- Spacer between a rubber mount and a foot of a generator set's engine or alternator.
- Datum: the axis of the mount's stud, at the mount's top face.
- Below: a flat cap 76 mm across, with an M12 stud that stands 32 mm up.
- Above: the foot's flat underside, 50 mm over the datum. The foot is 12 mm thick and has two 13.5 mm holes, 35 mm either way along the set.
- The brackets are fixed to the mounts first. Then the whole power unit is lowered onto them and bolted down. Each joint must be within reach of a spanner when it is made, the upper one from the set's side.
- The worst of the six places carries 4.5 kN, with engine vibration.
- It works under a canopy outdoors, in warm and sometimes oily air.
- Make 900 a year.

Two joints lie one above the other, 50 mm apart, and each needs a nut in the middle. A short piece of box section gives two flat walls with open ends between them. I saw 90 mm lengths from 150 × 50 × 6 mm S235 section and drill them, which needs no welding or tooling at 900 a year.

The lower wall has one 13.5 mm hole for the stud. Straight above it, a 32 mm hole in the upper wall lets a socket down onto the nut. The stud's tip stands 26 mm above the lower wall, and the inside is 38 mm high. Two 13.5 mm holes beside the large one take the foot's bolts. Their nuts go in by the open ends.

The lower wall is clamped flat on the mount's cap, so it bends at the cap's rim, 34 mm from the middle of each side wall: 2,250 × 34 / (90 × 6² / 6) = 142 MPa. S235 yields at 235 MPa.

The model, in OpenSCAD:

```openscad
// Mount bracket. The origin is on the stud's axis at half the section's height, 25 mm above the mount's top face;
// x runs across the set, y along it, z up.

$fn = 96;

MOUNT_TOP_BOLTS = [-35, 35];
// box section between each foot and its mount
BRACKET_L = 90;
BRACKET_W = 150;
BRACKET_H = 50;
BRACKET_T = 6;
BRACKET_SOCKET = 32;  // the hole for the socket spanner

// Holes through the sheet that lies at the points.
module pierce(d, points, reach = 7) {
    for (p = points)
        translate(p)
            cylinder(d = d, h = 2 * reach, center = true);
}

module rounded_rectangle(w, h, r) {
    offset(r = r)
        square([w - 2 * r, h - 2 * r], center = true);
}

// Rectangular hollow section along x.
module box_section(w, h, wall, half_length) {
    rotate([90, 0, 90])
        linear_extrude(2 * half_length, center = true)
            difference() {
                rounded_rectangle(w, h, 2 * wall);
                rounded_rectangle(w - 2 * wall, h - 2 * wall, wall);
            }
}

BRACKET_HOLES = [for (y = MOUNT_TOP_BOLTS) [0, y, BRACKET_H / 2]];

difference() {
    box_section(BRACKET_W, BRACKET_H, BRACKET_T, BRACKET_L / 2);
    pierce(13.5, concat(BRACKET_HOLES, [[0, 0, -BRACKET_H / 2]]));
    pierce(BRACKET_SOCKET, [[0, 0, BRACKET_H / 2]]);
}
```
